The middle of a gripper's top face is open above its moving wedge, and a cover has to keep swarf out. Heights are from the floor of the cover's seat.

- Seat: a round recess in the aluminium body, 26.4 mm across and 1 mm deep.
- Fastening points: three M2.5 threads, 5.5 mm deep, at radius 9.75, at 30°, 150° and 270°.
- Below: the wedge rises to 0.3 mm under the floor, and the jaws slide past 0.2 mm under it.
- Beside: further out the jaws carry raised pads, up to height 2. With the jaws closed, these stop 13.2 mm from the gripper's axis.
- Above: customers' fingers may cross the middle at height 2, so everything, screw heads included, stays below that.
- Load: none beyond handling and falling chips. Coolant mist is possible.
- 600 a year, removable for service.

Nothing loads this piece, so a flat disc is enough. I laser-cut it from 1.5 mm stainless 304, which needs no coating against coolant mist, then countersink it in a jig and tumble it.

The screws set the thickness. A 5 mm countersink down to a 2.9 mm hole is 1.05 mm deep. In 1 mm sheet it would break through and leave a knife edge; in 1.5 mm it leaves 0.45 mm of straight hole.

The disc then stands 0.5 mm proud of the body, at height 1.5. A standard M2.5 countersunk head is up to 1.5 mm high, and the 5 mm countersink takes in 1.25 mm of it, so the heads can stand 0.25 mm above the disc. At height 1.75 they still leave 0.25 mm below fingers that cross the middle. The underside is flat, because the jaws pass only 0.2 mm beneath it. At 26 mm across, the disc has 0.2 mm of room all round in its recess and drops in without fitting. The pads of the closed jaws clear its edge by the same 0.2 mm, so it can't be made larger.

The part in CadQuery (millimetres):

```python
"""Cover."""

import math
import cadquery as cq

JAW_ANGLES = (90, 210, 330)
GAP_ANGLES = tuple((a + 60) % 360 for a in JAW_ANGLES)
COVER_D = 26
COVER_T = 1.5
COVER_SCREW_R = 9.75
COVER_SINK_D = 5
COVER_HOLE_D = 2.9


def polar(radius, angle):
    return radius * math.cos(math.radians(angle)), radius * math.sin(math.radians(angle))


cover = (
    cq.Workplane("XY")
    .circle(COVER_D / 2)
    .extrude(COVER_T)
    .faces(">Z")
    .workplane(origin=(0, 0, COVER_T))
    .pushPoints([polar(COVER_SCREW_R, a) for a in GAP_ANGLES])
    .cskHole(COVER_HOLE_D, COVER_SINK_D, 90)
)

result = cover
```
